- Job: collect the oil that runs down inside a wedge-shaped mist filter and feed it to a drain tube while the fan runs.
- Datum: the foot edges of the filter's two end plates, and the filter's middle.
- The end plates are 380 mm apart outside and 51.1 mm wide at the foot; their sides lean outward 4° going up. Each has a 3.1 mm hole on its centreline, 11 mm up.
- The bought drain tube snaps into an 8 mm hole in 1.2 mm sheet and ends 79 mm below the floor's upper face. It must hang behind a prefilter whose rear edge is 169 mm behind the middle.
- The filter is lowered through a window of 115 × 381 mm, lengthened to 388 mm over its middle 53 mm.
- Oil of 870 kg/m³ must drain against 750 Pa of suction plus 100 Pa to open the tube's duckbill.
- Sealing compound is poured round the media's edges and into the frame's corners.
- 900 a year.

Oil leaves only when it stands high enough to beat the suction, so depth is the main size. The column needed is 850 / (870 × 9.81) = 0.100 m. The tube gives 79 mm, so oil stands 21 mm deep in the trough. With walls 50 mm high overall, 28 mm is left below the rim as the filter loads.

The trough is laser cut and bent from 1.2 mm galvanised DX51D, the thickness the tube's groove grips. The long walls lean out 4° and lie flat against the filter's sides. The end walls close over the end plates, with one 3.1 mm rivet hole each. Those rivets sit below the oil level, so they must be the sealed kind.

The 8 mm drain hole is 180 mm behind the middle. That puts the tube 7 mm clear of the prefilter and keeps the hole off the bend.

The end walls are only 48.7 mm wide, so they pass the window's lengthened middle. The corners stay open after bending, and the sealing compound fills them.

CAD program (CadQuery, mm):

```python
"""Filter trough.

z = 0 is the floor's underside, 2.4 mm below the foot edges of the end plates.
x = y = 0 is the filter's middle; +y is toward its front, +z is up.
"""

from math import cos, radians, sin, tan
import cadquery as cq

T = 1.2
SIDES = (-1, 1)
WEDGE_H = 450
WEDGE_W = 114
WEDGE_D = 380
TAPER = 4
TROUGH_H = 50
VALVE_D = 8
VALVE_Y = -180
RIVET_HOLE, RIVETS = 3.1, [(-20, -12), (20, -12), (0, 11 - WEDGE_H)]


def flange(edge, toward, length, height, t, angle=90):
    """A flange that starts at the middle of a sheet's edge."""
    def at(r, angle, run=0):
        a = radians(angle)
        return (r * sin(a) + run * cos(a), 2 * t - r * cos(a) + run * sin(a))

    leg = height - 2 * t
    return (
        cq.Workplane("XZ")
        .moveTo(0, 0)
        .threePointArc(at(2 * t, angle / 2), at(2 * t, angle))
        .lineTo(*at(2 * t, angle, leg))
        .lineTo(*at(t, angle, leg))
        .lineTo(*at(t, angle))
        .threePointArc(at(t, angle / 2), (0, t))
        .close()
        .extrude(length / 2, both=True)
        .rotate((0, 0, 0), (0, 0, 1), toward)
        .translate((*edge, 0))
    )


def wedge_half(drop):
    return WEDGE_W / 2 - drop * tan(radians(TAPER))


x, y = wedge_half(WEDGE_H) - T / cos(radians(TAPER)), WEDGE_D / 2 - T
p = (
    cq.Workplane("XY")
    .box(2 * x, 2 * y, T, centered=(True, True, False))
    .faces(">Z")
    .workplane(origin=(0, 0, T))
    .pushPoints([(0, VALVE_Y)])
    .hole(VALVE_D)
)
for s in SIDES:
    p = p.union(flange((s * x, 0), 90 - 90 * s, 2 * y, TROUGH_H, T, 90 - TAPER))
    p = p.union(flange((0, s * y), 90 * s, 2 * x, TROUGH_H, T))

rivet_x, rivet_z = RIVETS[2]
p = p.cut(
    cq.Workplane("XZ")
    .moveTo(rivet_x, WEDGE_H + 2 * T + rivet_z)
    .circle(RIVET_HOLE / 2)
    .extrude(WEDGE_D, both=True)
)

result = p
```
